Please design the last gear of a toy's drive, the one that turns the wheel's steel axle. Datum: the axle's axis, z = 0 where its knurl begins.

The knurl is 3.1 mm over its ridges and runs to z 2.7. A collar of 5.6 mm follows, to z 3.5; it bears on the gearbox lid at 3.65 and takes all end loads. The driving pinion has 8 teeth of module 0.4 at 20 degrees, with a profile shift of 0.5 module and tips 4.3 mm across, and stands 6.6 mm away; its teeth reach z 3.5. Ratio 3:1. Another gear's wheel turns just below, its teeth ending at z −0.35. The gearbox's side wall leaves 5.6 mm of radius, and a fixed boss 6.2 mm.

Torque is 16 mN m at stall and 90 mN m when a cat jerks a tassel. 450 rpm, greased, 100,000 a year.

A jerk of 90 mN m is 90 / 4.95 = 18 N at the teeth, the largest tooth load in the drive. I use the whole height up to the collar's outer face, 3.5 mm. The gear is moulded acetal with 24 teeth and tips 10.6 mm across.

It is pressed on the knurl through a 2.9 mm bore, so the ridges bite in and carry the torque. A recess 5.8 mm wide and 0.8 mm deep takes the collar. The collar's face sets the gear's height without measuring, and it stays level with the gear so that it can still meet the lid.

The other gear's teeth pass only 0.35 mm under the inner face, where the gate leaves its stub. I sink the gate in a well 0.5 mm deep, between bore and tooth roots.

The part in build123d (millimetres):

```python
"""Output gear. Pressed on the knurl until the axle's collar seats in its recess; it carries torque only."""

import math
from build123d import *

DRAFT = 1
LEAD_IN = 0.3
PLAY = 0.1
STAGES, MODULES, CENTRES = [(9, 27), (9, 30), (8, 24)], (0.3, 0.3, 0.4), (5.5, 5.95, 6.6)
PRESSURE_ANGLE, BACKLASH, TIP_CLEARANCE = 20, 0.03, 0.1
SHIFT, ADDENDA, ROOT_ROUND = 0.5, (0.85, 1.15), 0.3
FACES = [(10, 11.1), (11.45, 13.35), (13.7, 17.2)]
GATE_WELLS, GATE_WELL_D = [(2.3, 0.4), (2.3, 0.5), (2.9, 0.5)], 1.8
KNURL_BORE = 2.9
AXLE_COLLAR_D = 5.6
AXLE_COLLAR_T = 0.8
CENTRE = [(0, 0)]


def drafted(sketch, start, end, draft=DRAFT):
    """The sketch drawn from z = start to z = end, narrowing on the way."""
    with BuildPart() as p:
        for face in sketch.faces():
            face = face.moved(Pos(0, 0, start))
            extrude(face if face.normal_at().Z * (end - start) > 0 else -face, amount=abs(end - start), taper=draft)
    return p.part


def slab(sketch, start, end):
    """The sketch drawn straight from z = start to z = end."""
    with BuildPart() as p:
        extrude(sketch.moved(Pos(0, 0, start)), amount=end - start, dir=(0, 0, 1))
    return p.part


def circles(d, places=CENTRE):
    with BuildSketch() as s:
        with Locations(*places):
            Circle(d / 2)
    return s.sketch


def turned(*corners):
    """A solid of revolution about z through corners (radius, z)."""
    with BuildPart() as p:
        with BuildSketch(Plane.XZ):
            with BuildLine():
                Polyline(*corners, close=True)
            make_face()
        revolve(axis=Axis.Z)
    return p.part


def bores(d, places, mouth, end, lead=LEAD_IN, draft=0):
    """Round holes from z = mouth to z = end, each with a lead-in; a drafted one has its size halfway."""
    way, lean = math.copysign(1, end - mouth), abs(end - mouth) / 2 * math.tan(math.radians(draft))
    hole = turned((0, mouth), (d / 2 + lean + lead, mouth), (d / 2 + lean, mouth + way * lead), (d / 2 - lean, end), (0, end))
    return [hole.moved(Pos(at)) for at in places]


def involute(angle):
    return math.tan(angle) - angle


def teeth(stage, member):
    """The pinion (0) or the wheel (1) of a stage, with a tooth on +x. The wheel takes the shift that the centre distance leaves."""
    angle, module, counts = math.radians(PRESSURE_ANGLE), MODULES[stage], STAGES[stage]
    working = math.acos(module * sum(counts) / 2 * math.cos(angle) / CENTRES[stage])
    shifts = SHIFT, (involute(working) - involute(angle)) * sum(counts) / (2 * math.tan(angle)) - SHIFT
    tips = [module * (z / 2 + x + addendum) for z, x, addendum in zip(counts, shifts, ADDENDA)]
    count, tip, root = counts[member], tips[member], CENTRES[stage] - tips[1 - member] - TIP_CLEARANCE
    pitch, thickness = module * count / 2, module * (math.pi / 2 + 2 * shifts[member] * math.tan(angle)) - BACKLASH
    base, foot = pitch * math.cos(angle), root + ROOT_ROUND * module
    start = max(base, foot)

    def half(radius):
        return thickness / (2 * pitch) + involute(angle) - involute(math.acos(base / radius))

    def at(radius, turn):
        return radius * math.cos(turn), radius * math.sin(turn)

    with BuildSketch() as s:
        with BuildLine():
            for k in range(count):
                turn = math.tau * k / count
                for side in (-1, 1):
                    ThreePointArc(*[at(r, turn + side * half(r)) for r in (start, start + 0.4 * (tip - start), tip)])
                    if start > foot:
                        Line(at(foot, turn + side * half(start)), at(start, turn + side * half(start)))
                Line(at(tip, turn - half(tip)), at(tip, turn + half(tip)))
                ThreePointArc(at(foot, turn + half(start)), at(root, turn + math.pi / count), at(foot, turn + math.tau / count - half(start)))
        make_face()
    return s.sketch


def gate_well(stage):
    """Sinks the gate in the inner face of a stage's wheel, so that its vestige clears the case's floor and the teeth of the gear before."""
    radius, depth = GATE_WELLS[stage]
    return drafted(circles(GATE_WELL_D, [(radius, 0)]), 0, depth, 10)


wide = FACES[2][1] - FACES[2][0]
with BuildPart() as p:
    extrude(teeth(2, 1), amount=wide, dir=(0, 0, 1))
    add([slab(circles(AXLE_COLLAR_D + 2 * PLAY), wide - AXLE_COLLAR_T, wide), *bores(KNURL_BORE, CENTRE, wide - AXLE_COLLAR_T, 0), gate_well(2)], mode=Mode.SUBTRACT)

result = p.part
```
